Under each wing of a drone a boom is screwed on with a narrow gap between the two. Leads and spacers cross this gap and need shelter from rain and airflow.

- Datum: x aft from a plane 21 mm ahead of the drone's nose, y from the boom's centre plane, z up from the floor.
- Boom: 56 mm wide, a superellipse of exponent 2.9, top at z 379, 376 and 369 and underside at z 326, 321 and 297 at x 850, 1,100 and 1,280.
- Wing, at the part's inboard side: chord 312 mm, thickness 44 mm, camber 7 mm. Its nose is 127 mm ahead of a point at x 1,020, z 397, and it is pitched 2° nose up about that point. It tapers: 50 mm further outboard its nose is 4 mm further aft and it is 0.4 mm thinner.
- To enclose: 8 mm spacers at x 965 and 1,105, y ±17.7, and a 28 mm lead opening at x 1,061.
- It stays with the boom; the wing must come down on its screws without resting on it.
- Airflow at 100 km/h, no other load.
- 200 a year.

The gap is bounded by two curved surfaces that aren't parallel, so the part's height changes all the way round. Nylon powder printing makes that shape without a tool.

It is an open ring, a wall 2 mm thick round a long slot shape. The outside measures 260 x 50 mm, with round ends for the airflow. The inside is 46 mm wide and clears the spacers by 1.3 mm on each side. It runs from x 930 to 1,190, well past both pairs of spacers and the lead opening.

The lower edge follows the boom with a 0.1 mm glue line. The upper edge follows the wing's underside 0.3 mm below it on the inboard side. The wing tapers and the part doesn't, so this gap grows to 0.7 mm at the front of the outboard side, and one part fits both wings. The wing never touches it, so the screws pull the boom against its spacers and not against this thin wall. There is no top or bottom, because boom and wing close the ring.

The part in FreeCAD (millimetres):

```python
"""Saddle fairing."""

import math
import FreeCAD as App
import Part
from FreeCAD import Vector

BOND = 0.1  # glue line on cut and printed faces
SPAR_X, WING_Z, INCIDENCE = 1020, 397, 2
ROOT_Y = 160
JOINT_Y = 760
WING_TE = 185
INNER_WING = [(ROOT_Y, -168, WING_TE, 48, 7), (JOINT_Y, -115, WING_TE, 43, 7)]
TE_HALF = 1.2  # half the thickness of a trailing edge
BOOM_Y, BOOM_NOSE, BOOM_FULL = 655, 45, 2.9
BOOM = [(438, 22, 312, 357), (550, 28, 313, 375), (700, 28, 324, 383), (850, 28, 326, 379), (1100, 28, 321, 376), (1280, 28, 297, 369), (1420, 28, 264, 357), (1500, 28, 265, 351), (1610, 27, 275, 344), (1750, 25, 272, 334), (1980, 22, 263, 320)]
TUBE_Z = (346, 294)
SADDLE_X = (965, 1105)


def blend(rows, count):
    """Rows at even steps, on curves that pass through the given ones and never overshoot them."""
    steps = [math.hypot(b[0] - a[0], max(abs(v - u) for u, v in zip(a[1:], b[1:]))) for a, b in zip(rows, rows[1:])]
    rates = [[(v - u) / h for u, v in zip(a, b)] for a, b, h in zip(rows, rows[1:], steps)]
    slopes = [rates[0], *([2 * p * q / (p + q) if p * q > 0 else 0 for p, q in zip(a, b)] for a, b in zip(rates, rates[1:])), rates[-1]]
    out = []
    for i in range(count):
        s, k = i * sum(steps) / (count - 1), 0
        while k < len(steps) - 1 and s > steps[k]:
            s, k = s - steps[k], k + 1
        t, h = s / steps[k], steps[k]
        out.append(tuple((1 + 2 * t) * (1 - t) ** 2 * a + t * (1 - t) ** 2 * h * p + t * t * (3 - 2 * t) * b + t * t * (t - 1) * h * q for a, b, p, q in zip(rows[k], rows[k + 1], slopes[k], slopes[k + 1])))
    return out


def row_at(rows, s):
    """The row at station s, on the straight line between its neighbours."""
    a, b = rows
    return tuple(u + (v - u) * (s - a[0]) / (b[0] - a[0]) for u, v in zip(a, b))


def clamped_spline(points, start, end):
    """A cubic through the points at parameters 0, 1, 2..., with the given end derivatives."""
    last = len(points) - 1
    poles = [points[0], points[0] + start * (1 / 3), *points[1:-1], points[-1] - end * (1 / 3), points[-1]]
    for _ in range(40):  # the inner poles settle by a factor of four each time
        for k in range(1, last):
            before = 1 / 4 if k == 1 else 1 / 6
            after = 1 / 4 if k == last - 1 else 1 / 6
            poles[k + 1] = (points[k] - poles[k] * before - poles[k + 2] * after) * (1 / (1 - before - after))
    curve = Part.BSplineCurve()
    curve.buildFromPolesMultsKnots(poles, [4] + [1] * (last - 1) + [4], [float(k) for k in range(last + 1)], False, 3)
    return curve.toShape()


def arch(x, y0, y1, high, full, lean=0.03):
    """Half a full oval across X, from y1 over its crown to y0; its sides lean in for draft."""
    y, half, lean = (y0 + y1) / 2, (y1 - y0) / 2, lean * abs(high)
    turns = [k * math.pi / 400 for k in range(401)]
    rise = [abs(math.sin(t)) ** (2 / full) if 0 < k < 400 else 0 for k, t in enumerate(turns)]
    fine = [Vector(x, y + (half - lean * r) * math.copysign(abs(math.cos(t)) ** (2 / full), math.cos(t)), high * r) for t, r in zip(turns, rise)]
    run = [0]
    for a, b in zip(fine, fine[1:]):
        run.append(run[-1] + (b - a).Length)
    points = [fine[0]]
    for k in range(1, 12):
        s = run[-1] * k / 12
        i = next(j for j in range(400) if run[j + 1] > s)
        points.append(fine[i] + (fine[i + 1] - fine[i]) * ((s - run[i]) / (run[i + 1] - run[i])))
    points.append(fine[-1])
    pace = run[-1] / 12 / math.hypot(lean, high)
    return clamped_spline(points, Vector(0, -lean, high) * pace, Vector(0, -lean, -high) * pace)


def hull_rows(rows, nose, wall, count):
    """Rows (x, y0, y1, z0, z1) with a domed nose, drawn in by the wall."""
    x, y0, y1, z0, z1 = rows[0]
    y, half = (y0 + y1) / 2, (y1 - y0) / 2
    rows = [(x + nose * (1 - math.sqrt(1 - f * f)), y - half * f, y + half * f, z0 * f, z1 * f) for f in (0.12, 0.25, 0.4, 0.55, 0.7, 0.82, 0.9, 0.96)] + rows[1:]
    rows, out = blend(rows, count), []
    for k, r in enumerate(rows):
        a, b = rows[max(k - 1, 0)], rows[min(k + 1, count - 1)]
        slopes = [math.atan2(b[i] - a[i], b[0] - a[0]) * (-1) ** i for i in range(1, 5)]
        lean = sum(slopes) / 4 if k < count - 1 else 0
        out.append((r[0] + wall * math.sin(lean), *(r[i] - (-1) ** i * wall * (1 - math.sin(lean) * math.sin(s)) / math.cos(s) for i, s in enumerate(slopes, 1))))
    return out


def hull(rows, full):
    """A smooth solid along X, parted at z = 0; full: how square it is above and below."""
    wires = [Part.Wire([arch(x, y0, y1, z1, full[0]), arch(x, y0, y1, z0, full[1])]) for x, y0, y1, z0, z1 in rows]
    return Part.makeLoft(wires, True, False, False, 8)


def boom_body(wall=0):
    """Lying on its side: y is the height."""
    return hull(hull_rows([(x, low, top, -w, w) for x, w, low, top in BOOM], BOOM_NOSE, wall, 70), (BOOM_FULL,) * 2)


def foil_point(row, u, side):
    """Chord position and height of a four-digit aerofoil with its greatest camber at 40%."""
    _, le, te, thick, camber = row
    half = 5 * thick * (0.2969 * math.sqrt(u) - 0.126 * u - 0.3516 * u**2 + 0.2843 * u**3 - 0.1036 * u**4) + TE_HALF * u
    return le + (te - le) * u, half + side * camber * (1 - ((u - 0.4) / (0.4 if u < 0.4 else 0.6)) ** 2)


def foil_line(row, side):
    """The upper (1) or lower (-1) line of a section."""
    points = []
    for k in range(17):
        x, h = foil_point(row, 1 - math.cos(math.pi * k / 32), side)
        points.append(Vector(x, row[0], side * h))
    return points


def foil_wire(row):
    upper, lower = (foil_line(row, side) for side in (1, -1))
    curve = Part.BSplineCurve()
    curve.interpolate(Points=upper[::-1] + lower[1:], Parameters=[float(k) for k in range(33)])
    return Part.Wire([curve.toShape(), Part.LineSegment(lower[-1], upper[-1]).toShape()])


def foil(rows):
    """A wing body along Y."""
    return Part.makeLoft([foil_wire(row) for row in rows], True)


def slot(length, width, height):
    """An upright slot-shaped body, centred on the origin in plan."""
    r, c = width / 2, (length - width) / 2
    outline = Part.Wire([
        Part.LineSegment(Vector(-c, -r, 0), Vector(c, -r, 0)).toShape(),
        Part.Arc(Vector(c, -r, 0), Vector(c + r, 0, 0), Vector(c, r, 0)).toShape(),
        Part.LineSegment(Vector(c, r, 0), Vector(-c, r, 0)).toShape(),
        Part.Arc(Vector(-c, r, 0), Vector(-c - r, 0, 0), Vector(-c, -r, 0)).toShape(),
    ])
    return Part.Face(outline).extrude(Vector(0, 0, height))


wing = foil([(y, *row_at(INNER_WING, BOOM_Y - 26)[1:]) for y in (-40, 40)])
wing = wing.rotated(Vector(0, 0, 0), Vector(0, 1, 0), INCIDENCE).translated(Vector(SPAR_X, 0, WING_Z))
boom = boom_body(-BOND).rotated(Vector(0, 0, 0), Vector(1, 0, 0), 90)

fairing = slot(260, 50, 36).cut(slot(256, 46, 36))
fairing = fairing.translated(Vector(sum(SADDLE_X) / 2 + 25, 0, TUBE_Z[0] + 12))
fairing = fairing.cut(boom)
fairing = fairing.cut(wing.translated(Vector(0, 0, -0.3)))

result = fairing
Part.show(result)
```
